A welding robot's forearm joins the roll joint to the wrist, whose bend axis lies 475 mm ahead of the rear mounting face. Behind it is a 134 mm flange with a 70 mm spigot, 3 high, and six M6 on a 60 mm radius, in threes above and below at 24° steps. A 25 mm lead tube stands 235 mm out of the spigot, on the axis. The wrist barrel, 110 mm across and 116 wide, turns ±130° between two supports. On the left is a reducer with a 63 mm pilot and six M4 on 71 mm; on the right, a 60 × 78 × 10 bearing that must float endwise. The bend motor, 40 mm square and 102 long, lies crosswise 150 mm behind the bend axis and drives the reducer by belt. Belt and plugs need closed, reachable rooms. The reducer's flange seats 67 mm left of the middle, and the bearing lies 64 to 74 mm right of it. In the left room the motor's plate takes four M4, 72 mm apart lengthwise and 12 mm in height, centred 5 mm behind the motor's axis. In the right room the plugs' socket takes two M3, one 54 mm above the other, 90 mm behind the bend axis, and the case of a ribbon coil takes two M4, one 20 mm above the other, 45 mm behind it. The elbow's peak is 412 N m. 400 a year.

A hollow neck, a fork and two side rooms in one piece call for a casting. At 400 a year I use sand and A356, heat-treated to T6. The mould parts through both axes, and one core forms the inside, held at the root and in both side rooms.

The neck is 84 mm outside with a 7 mm wall. The elbow's full peak makes 412,000 / 30,127 = 14 MPa there, and the lead tube passes freely.

The fork is 120 mm wide inside, 2 mm a side more than the barrel. The left cheek has the reducer's pilot and the belt's room. The right has the bearing's seat, with 1.5 mm of depth for a wave washer behind the bearing, and room for plugs. Cored windows let the crosswise motor in. Screwed covers close both rooms.

The root flange is 10 mm thick, and its six screws lie where a straight driver passes the cheeks. Three 9 mm cross holes hold the casting while it is machined, and are plugged later.

The part in build123d (millimetres):

```python
"""Forearm. x runs forward along the roll axis, y to the left and z up. The origin lies 165 mm behind the rear mounting face, so the bend axis is at x = 640."""

import math
from bisect import bisect
from collections import namedtuple
from functools import cache
from itertools import accumulate
from build123d import *

FOREARM = 640
STOCK = 3  # on machined faces of castings
DRAFT, ROOF_DRAFT = 1.5, 1.1
FIT = 0.04  # comes off a spigot or pilot
LEAD = 0.5  # lead-in chamfer
PITCH = {3: 0.5, 4: 0.7, 5: 0.8, 6: 1, 8: 1.25, 10: 1.5, 12: 1.75, 16: 2}
TAP_DRILL = {3: 2.5, 4: 3.3, 5: 4.2, 6: 5, 8: 6.8, 10: 8.5, 12: 10.2, 16: 14}
CLEAR = {3: 3.4, 4: 4.5, 5: 5.5, 6: 6.6, 8: 9, 10: 11, 12: 13.5, 16: 18}
Flat = namedtuple("Flat", "what plane length width stock", defaults=[2 * STOCK])
Bore = namedtuple("Bore", "what plane d depth cored fit", defaults=[0, False])
Pocket = namedtuple("Pocket", "what plane span r0 r1 depth")
Undercut = namedtuple("Undercut", "what plane d rim width")
Slit = namedtuple("Slit", "what plane start end width depth")
Holes = namedtuple("Holes", "what plane points d depth kind fine", defaults=["drill", 0])  # drill, tap, tap through, port, ream, spot; fine: the pitch, if not coarse
PORT_THREAD = 11  # a port is tapped so deep, and its tap drill runs on as the way for air or grease
BoltCircle = namedtuple("BoltCircle", "pcd count screw")


def facing(way, x=0, y=0, z=0):
    """The plane through a point whose normal is +X, -X, +Y, -Y, +Z or -Z."""
    normal = [(way[1] == axis) * int(way[0] + "1") for axis in "XYZ"]
    return Plane((x, y, z), x_dir=(0, 1, 0) if way[1] == "X" else (1, 0, 0), z_dir=normal)


def polar(r, angle):
    return r * math.cos(math.radians(angle)), r * math.sin(math.radians(angle))


def ring(bolts):
    """The places on a bolt circle, half a step off the x axis."""
    return [polar(bolts.pcd / 2, 360 * (k + 0.5) / bolts.count) for k in range(bolts.count)]


def corners(length, width, x=0, y=0):
    return [(x + i * length / 2, y + j * width / 2) for i, j in ((1, 1), (-1, 1), (-1, -1), (1, -1))]


def tapped(what, plane, bolts, depth, kind="tap"):
    return Holes(what, plane, ring(bolts), bolts.screw, depth, kind)


CENTRE = [(0, 0)]
Reducer = namedtuple("Reducer", "name ratio od pilot output length flange case_bolts output_bolts bore grams")
WAVE_17 = Reducer("strain wave reducer, unit 17 with input shaft, 50 to 1, 16 N m", 50, 79, 63, 48, 34, (27, 34), BoltCircle(71, 6, 4), BoltCircle(27, 6, 4), 10, 680)
REGISTER = 3  # height of the spigot that centres the forearm; the recess for it is 2 deeper
BELT_PITCH = 3
Pulley = namedtuple("Pulley", "teeth bore hub key set_screw flanged")  # only the motors' pulleys have flanges
J5_PULLEYS, J5_BELT_TEETH = (Pulley(24, 8, 19, 3, 3, True), Pulley(36, 10, 22, 3, 3, False)), 130


def belt_span(pulleys, teeth):
    """The distance between two pulleys that an endless belt of so many teeth gives."""
    a, b = (p.teeth * BELT_PITCH / (2 * math.pi) for p in pulleys)
    free = teeth * BELT_PITCH - math.pi * (a + b)
    return (free + math.sqrt(free ** 2 - 8 * (a - b) ** 2)) / 4


TOOLING_PLUG = (9, 6)
FOREARM_ROOT, ROOT_D, ROOT_T, ROOT_BORE = 165, 134, 10, 70
ROOT_SCREWS = [polar(60, side + step) for side in (90, 270) for step in (-24, 0, 24)]  # above and below, where a straight driver passes the cheeks
NECK = [(x, -w, w, -h, h, n, 0) for x, w, h, n in [(170, 42, 42, 2), (300, 42, 42, 2), (380, 47, 43, 2.3), (436, 68, 43, 3.2), (490, 82, 43, 4.5)]]
NECK_ROOM = [(x, -w, w, -h, h, n, 0) for x, w, h, n in [(186, 35, 35, 2), (300, 35, 35, 2), (380, 40, 36, 2.3), (444, 57, 36, 3.5), (537, 59, 41, 6)]]
WRIST_R, TAIL_R, CHEEK_SPAN = 55, 46, 170  # the cheeks' round ends, and the distance between them
CHEEK_IN, CHEEK_OUT, CHEEK_RIM, THROAT = 60, 87, 13.5, 545
J5_FLOOR, IDLE_FLOOR = 67, 75
J5_MOTOR_X = FOREARM - belt_span(J5_PULLEYS, J5_BELT_TEETH)
J5_WINDOW, J5_WINDOW_X = (56, 46), -5
J5_PLATE_SCREWS = corners(72, 12, J5_WINDOW_X)
J5_BEARING, J5_FLOAT = (60, 78, 10), 1.5  # 6812. The reducer alone locates the wrist: this bearing's outer ring slides, against a wave washer
WRIST_SOCKET_X = 550
WRIST_SOCKET_SCREWS = [(0, -27), (0, 27)]
COIL_SCREWS = [(-45, -10), (-45, 10)]
CHEEK_PAD = [(WRIST_R - 6, -16), (WRIST_R - 0.2, -16), (WRIST_R + 0.4, 0), (WRIST_R, 10), (WRIST_R - 6, 10)]  # a low pad on the front of each cheek, with draft from the parting
CHEEK_HOLES = [Holes("cheek hole", Plane(Pos(FOREARM, y, 0) * Rot(0, 12, 0) * facing("+X", WRIST_R + 2).location), CENTRE, 4, 8) for y in (-68, 68)]
CAP_SCREWS = [(WRIST_R - 7, 0), (0, WRIST_R - 7), (-CHEEK_SPAN + 30, TAIL_R - 5), (-CHEEK_SPAN - TAIL_R + 7, 0), (-CHEEK_SPAN + 30, 5 - TAIL_R), (0, 7 - WRIST_R)]
ROOT_FACE = facing("-X", FOREARM_ROOT)
DRIVE_SIDE, IDLE_SIDE = facing("+Y", FOREARM, CHEEK_OUT), facing("-Y", FOREARM, -CHEEK_OUT)
J5_SEAT, IDLE_SEAT, J5_MOTOR = facing("+Y", FOREARM, J5_FLOOR), facing("-Y", FOREARM, -IDLE_FLOOR), facing("+Y", J5_MOTOR_X, J5_FLOOR)
WRIST_SOCKET_SEAT = facing("-Y", WRIST_SOCKET_X, -IDLE_FLOOR)
TOOLING_PLUGS = [(240, 35.5), (320, 36), (400, 45.5)]  # x, and y of the inner end
FOREARM_JIG = [Holes("tooling holes", facing("+Y", y=60), [(x, 0) for x, _ in TOOLING_PLUGS], TOOLING_PLUG[0], 120)]
FOREARM_CUTS = [
    *[cut for side, floor in ((DRIVE_SIDE, J5_FLOOR), (IDLE_SIDE, IDLE_FLOOR)) for cut in (
        Flat("cover face", side.shift_origin(side.origin - Vector(CHEEK_SPAN / 2, 0, 0)), CHEEK_SPAN + 2 * WRIST_R + 10, 2 * WRIST_R + 6),
        Pocket("side room", side, CHEEK_SPAN, WRIST_R - CHEEK_RIM, TAIL_R - CHEEK_RIM, CHEEK_OUT - floor),
        Holes("cover screws", side, CAP_SCREWS, 4, 8, "tap"))],
    Bore("J5 reducer pilot", J5_SEAT, WAVE_17.pilot, J5_FLOOR - CHEEK_IN + 1, 0, True),
    tapped("J5 reducer screws", J5_SEAT, WAVE_17.case_bolts, J5_FLOOR - CHEEK_IN, "tap through"),
    Holes("motor plate screws", J5_MOTOR, J5_PLATE_SCREWS, 4, 16, "tap through"),
    Bore("J5 bearing seat", IDLE_SEAT, J5_BEARING[1] + FIT / 2, J5_BEARING[2] + 1 + J5_FLOAT, 0, True),
    Bore("shoulder of the wave washer", IDLE_SEAT.offset(-J5_BEARING[2] - 1 - J5_FLOAT), 71, IDLE_FLOOR - CHEEK_IN - J5_BEARING[2] - J5_FLOAT),
    Holes("wrist socket screws", WRIST_SOCKET_SEAT, WRIST_SOCKET_SCREWS, 3, 7, "tap"),
    Holes("coil case screws", IDLE_SEAT, COIL_SCREWS, 4, 10, "tap"),
    Flat("root face", ROOT_FACE, ROOT_D + 6, ROOT_D + 6),
    Bore("root register", ROOT_FACE, ROOT_BORE, REGISTER + 2, ROOT_BORE - 2 * STOCK, True),
    Undercut("seat of the screw heads", ROOT_FACE.offset(-ROOT_T), 106, ROOT_D + 2, 8),
    Holes("root screws", ROOT_FACE, ROOT_SCREWS, CLEAR[6], ROOT_T)]


def section(x, y0, y1, z0, z1, n, mid, slope, side):
    """The outline across X at x: y0 to y1 wide at height mid, z0 to z1 high. n: 2 an ellipse, 3 full, 6 nearly square; (above, below) if they differ. Both halves lean in from mid by slope, the draft."""
    y, half, edges = (y0 + y1) / 2, (y1 - y0) / 2, []
    for high, power in zip((z1 - mid, z0 - mid), n if isinstance(n, tuple) else (n, n)):
        if abs(high) < 1e-6:
            edges.append(Edge.make_line((x, y1, mid), (x, y0, mid)))
            continue
        lean = min(slope * abs(high), 0.6 * half)
        turns = [k * math.pi / 400 for k in range(401)]
        rise = [abs(math.sin(t)) ** (2 / power) if 0 < k < 400 else 0 for k, t in enumerate(turns)]
        fine = [complex(y + (half - lean * r) * math.copysign(abs(math.cos(t)) ** (2 / power), math.cos(t)), mid + high * r) for t, r in zip(turns, rise)]
        run = [0, *accumulate(abs(b - a) for a, b in zip(fine, fine[1:]))]
        spots = [(bisect(run, s := run[-1] * k / 12) - 1, s) for k in range(1, 12)]
        points = [fine[0], *(fine[i] + (fine[i + 1] - fine[i]) * ((s - run[i]) / (run[i + 1] - run[i])) for i, s in spots), fine[-1]]
        ways = [Vector(0, -lean, way * high).normalized() * (run[-1] / 12) for way in (1, -1)]
        edges.append(Edge.make_spline([Vector(x, p.real, p.imag) for p in points], ways, parameters=list(range(13)), scale=False))
    return Wire([edges[side < 0], Edge.make_line((x, y0, mid), (x, y1, mid))] if side else edges)


def rounded(s, depth, how):
    """Rows that close the end s over depth: a "dome", a barrel about "y" or "z" (which narrows at its tip, for draft), or "flat" with an edge of that radius."""
    x, y0, y1, z0, z1, n, mid = s
    y, out = (y0 + y1) / 2, []
    for f in (0.12, 0.2, 0.3, 0.4, 0.5, 0.6, 0.7, 0.8, 0.87, 0.93, 0.97, 0.99, 1):
        fy, fz = {"dome": (f, f), "y": (1, f), "z": (f, 1 - (1 - f) ** 4 * 1.3), "flat": (1, 1)}[how]
        edge = abs(depth) * (1 - f) * (how == "flat")
        out.append((x + depth * (1 - math.sqrt(1 - f * f)), y + (y0 - y) * fy + edge, y + (y1 - y) * fy - edge, mid + (z0 - mid) * fz + edge, mid + (z1 - mid) * fz - edge, n, mid))
    return out


def even(rows):
    """Rows at even steps, on curves that pass through the given ones and never overshoot them: a loft through uneven sections bulges."""
    flat = [(*r[:5], *(r[5] if isinstance(r[5], tuple) else (r[5], r[5])), r[6]) for r in rows]
    steps = [math.hypot(b[0] - a[0], max(abs(v - u) for u, v in zip(a[1:5], b[1:5]))) for a, b in zip(flat, flat[1:])]
    rates = [[(v - u) / h for u, v in zip(a, b)] for a, b, h in zip(flat, flat[1:], steps)]
    slopes = [rates[0], *([2 * p * q / (p + q) if p * q > 0 else 0 for p, q in zip(a, b)] for a, b in zip(rates, rates[1:])), rates[-1]]
    out, count = [], min(max(round(sum(steps) / 15), 20), 40)
    for i in range(count):
        s, k = i * sum(steps) / (count - 1), 0
        while k < len(steps) - 1 and s > steps[k]:
            s, k = s - steps[k], k + 1
        t, h = s / steps[k], steps[k]
        r = [(1 + 2 * t) * (1 - t) ** 2 * a + t * (1 - t) ** 2 * h * p + t * t * (3 - 2 * t) * b + t * t * (t - 1) * h * q for a, b, p, q in zip(flat[k], flat[k + 1], slopes[k], slopes[k + 1])]
        out.append((*r[:5], (r[5], r[6]), r[7]))
    return out


def laid(rows, wall, start, end, past):
    rows = [(*r[:5], r[5] if len(r) > 5 else 2.5, r[6] if len(r) > 6 else (r[3] + r[4]) / 2) for r in rows]
    if wall:
        slope = lambda k, i: (rows[min(k + 1, len(rows) - 1)][i] - rows[max(k - 1, 0)][i]) / (rows[min(k + 1, len(rows) - 1)][0] - rows[max(k - 1, 0)][0])
        rows = [(r[0], *(r[i] + wall * math.hypot(1, slope(k, i)) * (1 if i % 2 else -1) for i in range(1, 5)), *r[5:]) for k, r in enumerate(rows)]
    for way, how in ((1, start), (-1, end)):
        first, rest = (rows[0], rows[1:]) if way > 0 else (rows[-1], rows[-2::-1])
        first = (first[0] + way * (wall if how else -past * bool(wall)), *first[1:])
        rows = ((rounded(first, way * max(how[0] - wall, 1), how[1]) if how else [first]) + rest)[::way]
    return even(rows)


def body(rows, wall=0.0, start=None, end=None, side=0, past=1.0, draft=1.5, at=Plane.XY):
    """A smooth solid along X through rows (x, y0, y1, z0, z1, n, mid); n and mid may be left off; mid = z0 (a flat bottom) is for solid bodies with square or dome ends only.
    start, end: (depth, "dome", "y", "z" or "flat") closes that end inside the first or last x, round or with an edge radius, and the next row lies further in than depth; None cuts it square and leaves it open.
    With wall: the room inside, which runs past an open end. side: 1 or -1 gives only what lies above or below mid; a room then reaches 1 past it, so that a half shell is the one less the other. at: where X, Y and Z lie."""
    rows = [(*r[:6], r[6] - side * bool(wall)) for r in laid(rows, wall, start, end, past)]
    near = [(rows[max(k - 1, 0)], rows[min(k + 1, len(rows) - 1)]) for k in range(len(rows))]
    steep = [min(math.hypot(1, max(abs(b[1] - a[1]), abs(b[2] - a[2])) / (b[0] - a[0])), 4) for a, b in near]
    return Solid.make_loft([at * section(*r, math.tan(math.radians(draft)) * s, side) for r, s in zip(rows, steep)])


UP = (Align.CENTER, Align.CENTER, Align.MIN)
CUT = Mode.SUBTRACT


def spin(profile, plane=Plane.XY, mode=Mode.ADD, blends=()):
    """Revolves a profile of (radius, height) about the plane's normal; blends: (corner, radius)."""
    with BuildSketch(Plane(plane.origin, plane.x_dir, -plane.y_dir)) as half:
        Polygon(*profile, align=None)
        for corner, radius in blends:
            fillet(half.vertices().sort_by_distance(Vector(profile[corner]))[0], radius)
    revolve(half.sketch, Axis(plane.origin, plane.z_dir), mode=mode)


def round_bar(d, low, high, plane=Plane.XY, points=CENTRE, mode=Mode.ADD):
    with Locations(plane.offset(low)), Locations(*points):
        Cylinder(d / 2, high - low, align=UP, mode=mode)


def block(length, width, height, plane=Plane.XY, points=CENTRE, radius=0, taper=0, mode=Mode.ADD):
    with BuildSketch(plane) as outline:
        with Locations(*points):
            RectangleRounded(length, width, radius) if radius else Rectangle(length, width)
    extrude(outline.sketch, height, dir=plane.z_dir, taper=taper, mode=mode)


def roof(face, pull, reach):
    """Gives draft to an end that stands square to the parting, and leaves stock on the face."""
    drop = reach * math.tan(math.radians(ROOF_DRAFT))
    with BuildSketch(Plane(face.offset(STOCK + 1).origin, face.z_dir, face.z_dir.cross(facing(pull).z_dir))) as beyond:
        Polygon((0, 0), (-drop, reach), (20, reach), (20, -reach), (-drop, -reach), align=None)
    extrude(beyond.sketch, reach, both=True, mode=CUT)


def racetrack(span, r0, r1, plane=Plane.XY):
    """The outline round two circles: r0 at the origin and r1 at x = -span."""
    sine = (r0 - r1) / span
    cosine = math.sqrt(1 - sine ** 2)
    a, b = (-r0 * sine, r0 * cosine), (-span - r1 * sine, r1 * cosine)
    with BuildSketch(plane) as outline:
        with BuildLine():
            ThreePointArc((a[0], -a[1]), (r0, 0), a)
            Line(a, b)
            ThreePointArc(b, (-span - r1, 0), (b[0], -b[1]))
            Line((b[0], -b[1]), (a[0], -a[1]))
        make_face()
    return outline.sketch


def machine(cuts):
    """Takes faces, bores, pockets and holes out of the part that is being built."""
    for cut in cuts:
        if isinstance(cut, Flat):
            block(cut.length, cut.width, cut.stock + STOCK, cut.plane, mode=CUT)
        elif isinstance(cut, Bore):
            r, lead = cut.d / 2, LEAD * cut.fit
            mouth = [(r, -lead), (r + lead, 0)] if lead else [(r, 0)]
            spin([(0, -cut.depth), (r, -cut.depth), *mouth, (0, 0)], cut.plane, CUT)
        elif isinstance(cut, Pocket):
            extrude(racetrack(cut.span, cut.r0, cut.r1, cut.plane), cut.depth, dir=-cut.plane.z_dir, mode=CUT)
        elif isinstance(cut, Undercut):
            spin([(cut.d / 2, 0), (cut.rim / 2, 0), (cut.rim / 2, -cut.width), (cut.d / 2, -cut.width)], cut.plane, CUT)
        elif isinstance(cut, Slit):
            with BuildSketch(cut.plane) as slit:
                SlotCenterPoint((Vector(cut.start) + Vector(cut.end)) / 2, cut.end, cut.width)
            extrude(slit.sketch, cut.depth, dir=-cut.plane.z_dir, mode=CUT)
        elif cut.kind == "port":
            round_bar(cut.d, -PORT_THREAD, 0, cut.plane, cut.points, CUT)
            round_bar(cut.d - cut.fine if cut.fine else TAP_DRILL[cut.d], -cut.depth, 0, cut.plane, cut.points, CUT)
        else:
            round_bar(cut.d, -cut.depth, 0, cut.plane, cut.points, CUT)
            if cut.kind == "tap":
                round_bar(TAP_DRILL[cut.d], -cut.depth - 3 * PITCH[cut.d], 0, cut.plane, cut.points, CUT)


@cache
def forearm_outside():
    side = CHEEK_OUT + STOCK
    with BuildPart() as forearm:
        add(body(NECK))
        extrude(racetrack(CHEEK_SPAN, WRIST_R, TAIL_R, facing("+Y", FOREARM)), side + 1, both=True)
        extrude(facing("-Y", FOREARM) * cut_outline(CHEEK_PAD), side + 1, both=True)
        for way in ("+Z", "-Z"):  # draft on the sides, and the fork
            block(400, 2 * side, 60, facing(way, FOREARM - 100), [(0, -2 * side), (0, 2 * side)], taper=-DRAFT, mode=CUT)
            block(200, 2 * CHEEK_IN, 60, facing(way, THROAT + 100), radius=14, taper=-1, mode=CUT)
        spin([(0, -2 * STOCK), (ROOT_D / 2, -2 * STOCK), (ROOT_D / 2, ROOT_T + 1), (43, ROOT_T + 7), (43, ROOT_T + 12), (40, ROOT_T + 24), (0, ROOT_T + 24)], facing("+X", FOREARM_ROOT))
        roof(ROOT_FACE, "+Z", ROOT_D / 2 + 2)
    return forearm.part


def side_core(side, floor):
    """The outline of the core in a cheek's side room, on its floor."""
    return racetrack(CHEEK_SPAN, WRIST_R - CHEEK_RIM - 2, TAIL_R - CHEEK_RIM - 2, side.offset(floor + 2 - CHEEK_OUT))


@cache
def forearm_core():
    with BuildPart() as core:
        add(body(NECK_ROOM))
        round_bar(ROOT_BORE - 2 * STOCK, -30, 2 * STOCK, ROOT_FACE)
        block(*J5_WINDOW, 2 * CHEEK_OUT, facing("+Y", J5_MOTOR_X + J5_WINDOW_X, -CHEEK_OUT), radius=5)
        for side, floor in ((DRIVE_SIDE, J5_FLOOR), (IDLE_SIDE, IDLE_FLOOR)):
            extrude(side_core(side, floor), CHEEK_OUT - floor + 4, dir=side.z_dir)
    return core.part


def cut_outline(shape, radius=0, holes=(), slots=(), windows=()):
    """A rectangle (length, width) or polygon with rounded corners; holes: (diameter, places); slots: (length, width, places); windows: (length, width, corner radius, place)."""
    with BuildSketch() as outline:
        Rectangle(*shape) if isinstance(shape, tuple) else Polygon(*shape, align=None)
        if radius:
            fillet(outline.vertices(), radius)
        for d, places in holes:
            with Locations(*places):
                Circle(d / 2, mode=CUT)
        for length, width, places in slots:
            with Locations(*places):
                SlotOverall(length, width, mode=CUT)
        for length, width, corner, place in windows:
            with Locations(place):
                RectangleRounded(length, width, corner, mode=CUT)
    return outline.sketch


outside = forearm_outside()
core = forearm_core()
cuts = FOREARM_JIG + FOREARM_CUTS + CHEEK_HOLES

with BuildPart() as part:
    add(outside)
    add(core, mode=CUT)
    machine(cuts)

result = part.part
```
